- 2,000,000 a year. Holds 4 mL of sample in a spinning tube; liquid may leave only through two filters.
- Datum: the tube's rim, 16.1 to 17.3 mm across. The bore is 15.2 mm at 1.5 mm down, then narrows 0.5° a side. Stay above 72 mm down.
- Cap: its foam liner's free face comes to 2.1 mm above the rim and needs 0.3 mm of squeeze. Thread crests pass at 17.5 mm.
- Filters: polystyrene panels, 8 × 27 mm with a 1 mm lip, backs 6.4 × 26.2 mm, membranes inward. The active areas start 66.4 mm down, 2.7 mm apart, leaning 3° outward.
- Keep 40 to 80 µL below them, within reach of a pipette tip 5.1 mm thick at 30 mm.
- Air must enter it and leave the tube.
- Show 50 to 500 µL.
- Loads: 18 bar at the floor, 463 N down, 460 N sideways.
- Contact: buffers, 70% ethanol, 0.5 M sodium hydroxide.

To seal in two filters without a leak path, the body is moulded round them, in clear, alkali-proof polystyrene that fuses with their panels. The frame laps over each lip, so pressure seats the panel.

The flange is 17.2 mm wide, to pass the thread crests, and 2.4 mm thick, to squeeze the liner by 0.3 mm. Its root is a quarter ellipse 1.5 mm long, which eases the load into the wall.

The reservoir's 1.2 mm wall blends into the wedge's shoulder at R2 for the side load. The wedge has 2.2 mm walls and a 1.6 mm floor for the higher pressure. Above its rounded end the slot opens from 2.4 mm to 5.4 mm at 30 mm, so the tip gets down.

The equal loads down and sideways mean a 45° rotor, where the liquid's surface slants across the slot. With a panel facing up, a pocket 2.8 mm deep below the active areas would keep about 50 µL upright but only about 24 µL in the rotor, 16 µL short of the brief. So the pocket is 3.9 mm deep. It keeps about 70 µL upright; the slant takes ½ × 2.7 × 2.6 × 7.7 mm = 27 µL of that and leaves about 43 µL. The filters' place is given, so the depth is gained below them: the end lies 71.9 mm down, and the floor is 1.6 mm thick instead of 1.8 mm. It spans only 2.3 mm: 18 bar bends it at ½ × 1.8 × (2.3 / 1.6)² = 1.9 MPa, and 4 mm of wall pulls it at 1.8 × 4 / 1.6 = 4.5 MPa. The broad walls, 8 mm wide inside, bend it too as they bulge: taken as clamped plates, by 0.057 × 1.8 × 8² = 6.6 N·mm per mm, or 6 × 6.6 / 1.6² = 15 MPa. Together that is about 22 MPa, just over half of polystyrene's 40 MPa.

A 0.5 mm deep groove across the flange's top admits air, and a scallop under the opposite side releases it. Four ticks mark the volumes.

The part in CadQuery (millimetres):

```python
"""Insert body, upright. Z = 0 is its lower end; the tube's rim, the brief's datum, is at FLANGE_Z, 71.9 mm up."""

from math import radians, tan
import cadquery as cq

ROOT_R = 0.3  # loaded inside corners
MOUTH_LEAD, MOUTH_FLARE = 1.5, 0.2  # length of both lead-ins, and flare of the insert's
MARK_H, MARK_DEPTH = 0.45, 0.15  # ticks of the sample scale
INSERT_L = 74.3
FLANGE_D, FLANGE_T = 17.2, 2.4
BLEND_W = 0.6  # the flange's root is a quarter ellipse, as long as the tube's lead-in and a little wider
RESERVOIR_D, RESERVOIR_LOW_D = 14.9, 14.2
INLET_R = 0.5  # groove across the flange's top, deeper than the liner sinks: air follows the sample down
OUTLET_R, OUTLET_DEPTH = 1, 0.4  # scallop in its underside, opposite: air leaves the tube over the rim
WEDGE_L, WEDGE_EDGE_R, WEDGE_TIP_R, SHOULDER_ANGLE = 32.4, 3.2, 4, 35
FUNNEL_Z, FUNNEL_ANGLE, FUNNEL_R = WEDGE_L + 0.3, 25, 2  # the shoulder's inside
LEAN = 3  # of the membranes
SIDE_DRAFT = 0.5  # of the narrow sides
WALL, FRAME_WALL, FLOOR = 1.2, 2.2, 1.6  # the reservoir; the wedge and its floor, which bear the spin's pressure
SLOT_GAP, SLOT_W, SLOT_END_R = 2.3, 8, 1.7  # at the floor, which a stout 200 uL tip reaches
SLOT_R = 1  # the slot's round corners lap over the membranes' long borders
SAMPLE_MARKS = (4.5, 6.9, 12.9, 20.9)  # 50, 100, 250 and 500 uL
MEMBRANE_T, ACTIVE_W, ACTIVE_L, SEAL_W = 0.2, 6, 25, 1  # 3 cm2 in all, inside a heat-sealed border
PANEL_T, CROWN_R, PANEL_R, PANEL_DRAFT = 3, 10, 1.2, 3  # thickest along its middle, where it bends most
LIP_T, SIDE_LAP, END_LAP = 1, 0.8, 0.4
RIB_L, RIB_W, RIB_H, RIB_Y = 16, 1.5, 1.55, 3  # on the panel's back: in a fixed-angle rotor it bears on the tube's wall
RIB_LEAN, RIB_DRAFT = 0.8, 5  # its crest against the axis, and its sides
PAD_D, PAD_H, PAD_Y = 1.5, 1.5, -10  # carries the gate, well inside the rib's crest
FLANGE_Z = INSERT_L - FLANGE_T
BLEND_Z = FLANGE_Z - MOUTH_LEAD
MOUTH_D = RESERVOIR_D + 2 * BLEND_W
PANEL_W, PANEL_L = ACTIVE_W + 2 * SEAL_W, ACTIVE_L + 2 * SEAL_W
DEAD_STOP = 5.5  # the active membrane ends here, 66.4 below the rim, so the sample cannot spin dry: 70 uL stay upright, 43 at 45 degrees


def slot_gap(z):
    return SLOT_GAP + 2 * (z - FLOOR) * tan(radians(LEAN))


def slot_width(z):
    return SLOT_W + 2 * (z - FLOOR) * tan(radians(SIDE_DRAFT))


SEAT = (
    cq.Location((slot_gap(DEAD_STOP) / 2, 0, DEAD_STOP), (0, LEAN, 0))
    * cq.Location(cq.Plane.YZ())
    * cq.Location((0, ACTIVE_L / 2, 0))
)
MEMBRANE_SEATS = [cq.Location((0, 0, 0), (0, 0, side)) * SEAT for side in (0, 180)]
PANEL_SEATS = [seat * cq.Location((0, 0, MEMBRANE_T)) for seat in MEMBRANE_SEATS]


def rounded_rect(width, length, radius):
    return cq.Sketch().rect(width, length).vertices().fillet(radius)


def make_membrane():
    return cq.Workplane().placeSketch(rounded_rect(PANEL_W, PANEL_L, PANEL_R)).extrude(MEMBRANE_T)


def panel_blank():
    """A plate with a lip all round, which the insert's frame laps over. Its crowned back stands proud of the frame."""
    lip = (
        cq.Workplane()
        .placeSketch(rounded_rect(PANEL_W, PANEL_L, PANEL_R))
        .extrude(LIP_T, taper=PANEL_DRAFT)
    )
    back = (
        cq.Workplane(origin=(0, 0, LIP_T))
        .placeSketch(rounded_rect(PANEL_W - 2 * SIDE_LAP, PANEL_L - 2 * END_LAP, PANEL_R - END_LAP))
        .extrude(PANEL_T, taper=PANEL_DRAFT)
    )
    step_x, step_y = (PANEL_W - SIDE_LAP) / 2, (PANEL_L - END_LAP) / 2
    blank = (
        lip.union(back)
        .edges(
            cq.selectors.BoxSelector(
                (-step_x, -step_y, LIP_T / 2), (step_x, step_y, 1.5 * LIP_T), boundingbox=True
            )
        )
        .fillet(ROOT_R)
    )
    # Crown
    blank = blank.intersect(
        cq.Workplane("XZ", origin=(0, PANEL_L, PANEL_T - CROWN_R)).circle(CROWN_R).extrude(2 * PANEL_L)
    )
    # Rib: its crest lies flat on the tube's bore once the wedge has bent over
    crest = cq.Plane(cq.Location((0, RIB_Y, PANEL_T + RIB_H), (RIB_LEAN - LEAN, 0, 0)))
    rib = cq.Workplane(crest).slot2D(RIB_L, RIB_W, 90).extrude(-PANEL_T, taper=-RIB_DRAFT)
    # Pad for the gate
    pad = (
        cq.Workplane(origin=(0, PAD_Y, PANEL_T + PAD_H))
        .circle(PAD_D / 2)
        .extrude(-PANEL_T, taper=-RIB_DRAFT)
    )
    blank = blank.union(rib).union(pad)
    crown = max(blank.faces("%CYLINDER").vals(), key=lambda face: face.Area())
    roots = [edge for wire in crown.innerWires() for edge in wire.Edges()]
    return blank.newObject(roots).fillet(ROOT_R)


def vessel(bottom, top, wall, tip_r, edge_r, shoulder, cup):
    """The insert's inside or outside: a wedge, a wall's thickness round the slot, whose shoulder opens into a round cup."""
    # Wedge
    low, high = slot_width(bottom) / 2 + wall, slot_width(top) / 2 + wall
    broad = (
        cq.Sketch()
        .polygon([(-low, bottom), (low, bottom), (high, top), (-high, top), (-low, bottom)])
        .vertices("<Y")
        .fillet(tip_r)
    )
    low, high = slot_gap(bottom) / 2 + wall, slot_gap(top) / 2 + wall
    narrow = (
        cq.Workplane("XZ", origin=(0, FLANGE_D, 0))
        .polyline([(-low, bottom), (low, bottom), (high, top), (-high, top)])
        .close()
        .extrude(2 * FLANGE_D)
    )
    wedge = (
        cq.Workplane("YZ", origin=(-FLANGE_D, 0, 0))
        .placeSketch(broad)
        .extrude(2 * FLANGE_D)
        .intersect(narrow)
        .edges("not(|X or >Z)")
        .fillet(edge_r)
    )
    # Shoulder and cup
    height = INSERT_L - top
    rim = wedge.faces(">Z").val().outerWire()
    wide_rim = rim.offset2D(height * tan(radians(shoulder)), "intersection")[0].translate(cq.Vector(0, 0, height))
    round_cup = cq.Workplane("XZ").polyline([(0, top), *cup, (0, INSERT_L)]).close().revolve()
    return wedge.union(cq.Workplane(obj=cq.Solid.makeLoft([rim, wide_rim])).intersect(round_cup))


def insert_room():
    """What the sample fills."""
    low, high = RESERVOIR_LOW_D / 2 - WALL, RESERVOIR_D / 2 - WALL
    cup = [(low, FUNNEL_Z), (high, INSERT_L - MOUTH_LEAD), (high + MOUTH_FLARE, INSERT_L)]
    room = vessel(FLOOR, FUNNEL_Z, 0, SLOT_END_R, SLOT_R, FUNNEL_ANGLE, cup)
    # Blend from the funnel into the reservoir
    bore = room.faces(cq.selectors.AreaNthSelector(-1))
    return bore.edges(
        cq.selectors.BoxSelector(
            (-FLANGE_D, -FLANGE_D, FUNNEL_Z), (FLANGE_D, FLANGE_D, FUNNEL_Z + RESERVOIR_D)
        )
    ).fillet(FUNNEL_R)


def insert_outside():
    cup = [(RESERVOIR_LOW_D / 2, WEDGE_L), (RESERVOIR_D / 2, BLEND_Z), (RESERVOIR_D / 2, INSERT_L)]
    outside = vessel(0, WEDGE_L, FRAME_WALL, WEDGE_TIP_R, WEDGE_EDGE_R, SHOULDER_ANGLE, cup)
    # Flange
    flange = (
        cq.Workplane("XZ")
        .moveTo(MOUTH_D / 2, FLANGE_Z)
        .ellipseArc(BLEND_W, MOUTH_LEAD, 90, 180)
        .lineTo(0, BLEND_Z)
        .lineTo(0, INSERT_L)
        .lineTo(FLANGE_D / 2, INSERT_L)
        .lineTo(FLANGE_D / 2, FLANGE_Z)
        .close()
        .revolve()
    )
    # Air inlet, above the scale: it lies to the side when a panel faces up in the rotor
    inlet = cq.Workplane("XZ", origin=(0, 0, INSERT_L)).circle(INLET_R).extrude(FLANGE_D)
    # Air outlet
    outlet_centre = (0, FLANGE_D / 2, FLANGE_Z + OUTLET_DEPTH - OUTLET_R)
    outlet = cq.Workplane(cq.Plane(outlet_centre, xDir=(0, 0, -1), normal=(1, 0, 0))).sphere(OUTLET_R)
    # Sample scale: the ticks run out in the wedge's round edges
    ticks = (
        cq.Workplane()
        .pushPoints([(0, -slot_width(z) / 2 - FRAME_WALL, z) for z in SAMPLE_MARKS])
        .box(FLANGE_D, 2 * MARK_DEPTH, MARK_H)
    )
    return outside.union(flange).cut(inlet).cut(outlet).cut(ticks)


body = insert_outside().cut(insert_room())
# Windows, where it is moulded round membranes and panels
membrane = make_membrane().val()
for seat in MEMBRANE_SEATS:
    body = body.cut(cq.Workplane(obj=membrane.moved(seat)))
panel = panel_blank().val()
for seat in PANEL_SEATS:
    body = body.cut(cq.Workplane(obj=panel.moved(seat)))

result = body
```
